A spring balancer sits in a steel can, and we need the plate that closes the can's rear end. The springs push on the piston and the front plate, so in service this plate carries nothing.

Take the can's rear end face as datum. The can is mild steel tube, Ø290 outside and Ø274 inside. Inside, the piston comes to 8.5 mm from the datum at its nearest. Behind it, the Ø30 rod end with a nut 46 across flats comes out along the axis to 19.5 mm beyond the datum. A cap of Ø122 covers that: its hollow is Ø76 and 10 deep, and it has four M6 screws on Ø104.

When the balancer is fitted, two M20 × 1.5 jacking bolts, 95 mm either side of the axis, push the piston forward through this plate with 27 kN together. Later they make way for plugs. 300 plates a year.

The fitting load decides the thickness. Each jacking bolt pushes with 13.5 kN, so the plate is 20 mm thick and gives the M20 × 1.5 threads their full length in it. In service it is only a lid.

Mild steel S235 welds well to the can, and a slice sawn from bar and turned needs no tooling. A spigot of Ø273.8, 5 long, centres the plate in the can for welding. It ends 3.5 mm short of the piston's nearest point. The outside matches the can at Ø290, with a bevel toward the rear face.

A hole of Ø76 lets the nut through, which is 53 mm over its corners, and meets the hollow of the cap. The rear face lies 15 mm behind the datum, so the rod's end stands 4.5 mm out of it and stays inside the cap. The cap's M6 threads are blind, 13 deep, so the can stays closed there.

The model, in build123d:

```python
"""Can rear plate. z runs forward along the can's axis, from the can's trunnions: the can's rear end face, the datum, lies at z = -176, and the plate's rear face at z = -191."""

import math
from typing import NamedTuple
from build123d import *

X, Y, Z = Vector(1, 0, 0), Vector(0, 1, 0), Vector(0, 0, 1)
CUT = Mode.SUBTRACT


def polar(r, degrees):
    return r * math.cos(math.radians(degrees)), r * math.sin(math.radians(degrees))


def frame(origin, z_way, x_way=None):
    """A plane with that normal; its x is the first of the other two axes unless it is given."""
    return Plane(origin, x_way or (Y if abs(z_way.X) > 0.99 else X if abs(z_way.X) < 0.01 else Y), z_way)


def place(origin, z_way=Z, x_way=None):
    return frame(origin, z_way, x_way).location


PITCH = {3: 0.5, 4: 0.7, 5: 0.8, 6: 1, 8: 1.25, 10: 1.5, 12: 1.75, 16: 2, 20: 2.5}
DRILL_POINT = 0.3  # height of a 118 degree point, in diameters


def ring(count, start=0.0):
    return [start + 360 * k / count for k in range(count)]


def circle(d, angles):
    return [polar(d / 2, angle) for angle in angles]


class Holes(NamedTuple):
    """Holes that start at the spots; way points out of the metal. kind: drill, ream, sink (flat floor) or tap."""

    spots: list
    way: Vector
    d: float
    depth: float
    kind: str = "drill"
    pitch: float = 0
    pilot: float = 0  # depth of a tapped hole's pilot


def tapped(spots, way, d, depth, pitch=0, pilot=0):
    pitch = pitch or PITCH[d]
    return Holes(spots, way, d, depth, "tap", pitch, pilot or depth + 3 * pitch)


def tapped_through(spots, way, d, thickness, pitch=0):
    return tapped(spots, way, d, thickness + 2.5 * (pitch or PITCH[d]), pitch)


class Flat(NamedTuple):
    """A machined rectangle with corners of the cutter's radius, free for rise above it."""

    at: Vector
    way: Vector
    width: float
    height: float
    rise: float


CUTTER_R, LEAD_IN = 10, 1


def revolved(points):
    """A solid about z from (diameter, z) corners."""
    return Solid.revolve(Face(Wire.make_polygon([(d / 2, 0, z) for d, z in points])), 360, Axis.Z)


def cutters(cut, stock=0.0):
    """The room that a cut takes; with stock, the smaller room that is cast."""
    if isinstance(cut, Holes):
        core = cut.d - cut.pitch
        floor = {"sink": [(cut.d, -cut.depth), (0, -cut.depth)], "tap": [(cut.d, -cut.depth), (core, -cut.depth), (core, -cut.pilot), (0, -cut.pilot - DRILL_POINT * core)]}
        tool = revolved([(0, 1), (cut.d, 1), *floor.get(cut.kind, [(cut.d, -cut.depth), (0, -cut.depth - DRILL_POINT * cut.d)])])
        return [] if stock else [tool.moved(place(spot, cut.way)) for spot in cut.spots]
    if isinstance(cut, Flat):
        with BuildSketch(frame(cut.at + cut.way * stock, cut.way), mode=Mode.PRIVATE) as outline:
            RectangleRounded(cut.width - 2 * stock, cut.height - 2 * stock, CUTTER_R + 0.5 - stock)
        return [Solid.extrude(outline.sketch.face(), cut.way * cut.rise)]
    d = cut.d - 2 * stock
    top = [(d, cut.mouth - LEAD_IN), (d + 2 * LEAD_IN + 1, cut.mouth + 0.5), (0, cut.mouth + 0.5)] if cut.mouth and not stock else [(d, cut.rise + stock), (0, cut.rise + stock)]
    floor = [(0, stock), (d, stock)] if not (stock and cut.hole) else [(0, 0), (d, 0)] if cut.hole >= d else [(0, 0), (cut.hole, 0), (cut.hole, stock), (d, stock)]
    return [revolved([*floor, *top]).moved(place(cut.at, cut.way))]


def machine(cuts, stock=0.0):
    """Takes seats, flats and holes out of the piece that is being built."""
    for cut in cuts:
        if not isinstance(cut, Holes):
            add(cutters(cut, stock), mode=CUT, clean=False)
    if holes := [tool for cut in cuts if isinstance(cut, Holes) for tool in cutters(cut, stock)]:
        add(holes, mode=CUT, clean=False)


def rectangle(x, y):
    return [(x[0], y[0]), (x[1], y[0]), (x[1], y[1]), (x[0], y[1])]


def at_top(spots, z):
    return [Vector(x, y, z) for x, y in spots]


class Turned(NamedTuple):
    """A lathe piece along z. Steps are (diameter, from, to), or (diameter, from, to, end diameter) for a cone."""

    outside: list
    inside: list = ()
    grooves: list = ()
    inner_grooves: list = ()
    edge: float = 0.5


def contour(steps, edge, sign, ends=(True, True)):
    """The corners of an outside (sign 1) or a bore (sign -1), with its free edges chamfered."""
    points = []
    for k, (d, start, end, *cone) in enumerate(steps):
        last = cone[0] if cone else d
        joined = (k > 0 and steps[k - 1][2] == start, k + 1 < len(steps) and steps[k + 1][1] == end)
        before = sign * (d - (steps[k - 1][3:] or steps[k - 1][:1])[0]) if joined[0] else 4 * edge * ends[0]
        after = sign * (last - steps[k + 1][0]) if joined[1] else 4 * edge * ends[1]
        a, b = (0 if cone or (inner and sign < 0 and d < 18) else min(edge, max(step, 0) / 3) for step, inner in zip((before, after), joined))
        a, b = (round(c, 1) if c > 0.25 and step >= 1.9 else 0 for c, step in ((a, before), (b, after)))
        points += [(d - sign * 2 * a, start)] * (a > 0) + [(d, start + a), (last, end - b)] + [(last - sign * 2 * b, end)] * (b > 0)
    return [p for k, p in enumerate(points) if k == 0 or p != points[k - 1]]


def bores(piece):
    """The contours of the piece's bores: one that runs through, or one for each end."""
    low, high, runs = piece.outside[0][1], piece.outside[-1][2], []
    for step in piece.inside:
        runs += [[]] * (not runs or runs[-1][-1][2] != step[1])
        runs[-1] = [*runs[-1], step]
    return [contour(run, piece.edge, -1, (run[0][1] == low, run[-1][2] == high)) for run in runs]


def turn(piece):
    """Revolves a lathe piece into the part that is being built."""
    outside = contour(piece.outside, piece.edge, 1)
    with BuildSketch(Plane.XZ, mode=Mode.PRIVATE) as section:
        for points, mode in [(outside, Mode.ADD), *((bore, CUT) for bore in bores(piece))]:
            Polygon((0, points[0][1]), *[(d / 2, z) for d, z in points], (0, points[-1][1]), align=None, mode=mode)
        for d, start, end in piece.grooves:
            Polygon(*rectangle((d / 2, d / 2 + 10), (start, end)), align=None, mode=CUT)
        for d, start, end in piece.inner_grooves:
            Polygon(*rectangle((0, d / 2), (start, end)), align=None, mode=CUT)
    revolve(section.sketch, Axis.Z)


CAN_D, CAN_BORE, CAN_Z = 290, 274, (-176, 262)
CAP_BOLTS = circle(104, ring(4, 45))
REAR_FACE = CAN_Z[0] - 15
REAR_PLATE = Turned([(CAN_D - 12, REAR_FACE, REAR_FACE + 6, CAN_D), (CAN_D, REAR_FACE + 6, CAN_Z[0]), (CAN_BORE - 0.2, CAN_Z[0], CAN_Z[0] + 5)], [(76, REAR_FACE, CAN_Z[0] + 5)], edge=1)
JACK_HOLES = tapped_through(at_top([(0, 95), (0, -95)], REAR_FACE), -Z, 20, 20, 1.5)  # jacking bolts hold the piston here while the balancer is fitted
REAR_PLATE_CUTS = [tapped(at_top(CAP_BOLTS, REAR_FACE), -Z, 6, 13), JACK_HOLES]

with BuildPart() as part:
    turn(REAR_PLATE)
    machine(REAR_PLATE_CUTS)

result = part.part
```
